Please design the mash vessel for a laboratory bath. It takes 450 g of malt mash, hangs in a deck, and is lifted out by its rim with wet fingers.

Datum: deck top, z 0, on the vessel's axis.

- It rests in a soft ring of 78 mm bore whose upper edge is at z +1.5. Ribs in the ring, with crests on 75.6 mm just below that, should be pressed 0.2 mm each.
- A stirrer sweeps a 62 mm circle; its rod ends at z -110.
- An agitator turns below, up to z -122.
- The next vessels stand 95 mm away.
- Bath water reaches z -23.

Heat must pass the wall quickly from water at up to 92 °C, and no crevice may hold old mash. Each bath has twelve, so 720 a year.

Mash must not find a seam, so the beaker is spun in one piece from stainless 304, then polished. A 0.8 mm wall passes heat quickly and keeps the weight near 0.2 kg.

The ring sets the body at 76 mm. With a height of 125 mm it holds about 540 ml, and 450 ml stands some 104 mm deep. The base hangs at z -115: the inner floor lies 4.2 mm under the stirrer's rod, and the agitator below keeps 7 mm.

Above the body a 45° flare opens to an 83 mm neck. It rests on the ring's edge and centres the beaker as it goes down. The rim turns out to 89 mm, 10 mm above the deck, where fingers can get under it; neighbouring rims stay 6 mm apart. Left square, the rim's cut edge, at 0.8 mm thick, could cut a wet finger that lifts by it: both its edges are broken by 0.2 mm before the beaker is polished. The floor meets the wall in an 8 mm radius, which spins easily and wipes clean.

CAD program (CadQuery, mm):

```python
"""Beaker. z = 0 is the underside of its floor, 115 mm below the deck's top."""

from itertools import pairwise
import cadquery as cq

BEND_R = 1.5  # default inside radius of a bend; the beaker gives its own
BEAKER_D, BEAKER_H, BEAKER_T, BEAKER_R = 76, 125, 0.8, 8
BEAKER_NECK, BEAKER_RIM, BEAKER_PROUD = 83, 89, 10
RING_FLANGE = 1.5
RING_PLAY = 1
RIM_BREAK = 0.2  # chamfer on both edges of the rim's cut, where wet fingers lift


def folded(path, t, radius=BEND_R):
    """Section of a bent sheet whose metal lies left of the path. radius: inside, one for all bends or one for each."""
    near = [cq.Vector(*p) for p in path]
    ways = [(b - a).normalized() for a, b in pairwise(near)]
    lefts = [cq.Vector(-w.y, w.x) for w in ways]
    far = [p + (m + n) * (t / (1 + m.dot(n))) for p, m, n in zip(near, [lefts[0], *lefts], [*lefts, lefts[-1]])]
    radii = radius if isinstance(radius, list) else [radius] * (len(ways) - 1)
    outer = [a.cross(b).z > 0 for a, b in pairwise(ways)]
    section = cq.Sketch().polygon([*near, *far[::-1], near[0]])
    for p, q, r, o in zip(near[1:-1], far[1:-1], radii, outer):
        for corner, bend in ((p, r + t * o), (q, r + t * (not o))):
            section = section.reset().vertices(cq.selectors.NearestToPointSelector(corner.toTuple())).fillet(bend)
    return section.reset()


def beaker_section():
    """The wall, from the middle of the floor to the rim; the flare under the neck rests in the grip ring."""
    r, neck, flare = BEAKER_D / 2, BEAKER_NECK / 2, BEAKER_H - BEAKER_PROUD + RING_FLANGE - RING_PLAY
    inside = [(0, BEAKER_T), (r - BEAKER_T, BEAKER_T), (r - BEAKER_T, flare + 0.3), (neck - BEAKER_T, flare + 0.3 + neck - r), (neck - BEAKER_T, BEAKER_H), (BEAKER_RIM / 2, BEAKER_H)]
    return folded(inside[::-1], BEAKER_T, [2 * BEAKER_T, 2 * BEAKER_T, 2 * BEAKER_T, BEAKER_R])


beaker = (
    cq.Workplane("XZ")
    .placeSketch(beaker_section())
    .revolve(360, (0, 0, 0), (0, 1, 0))
    .edges(cq.selectors.RadiusNthSelector(-1))
    .chamfer(RIM_BREAK)  # the two widest circles are the rim's
)

result = beaker
```
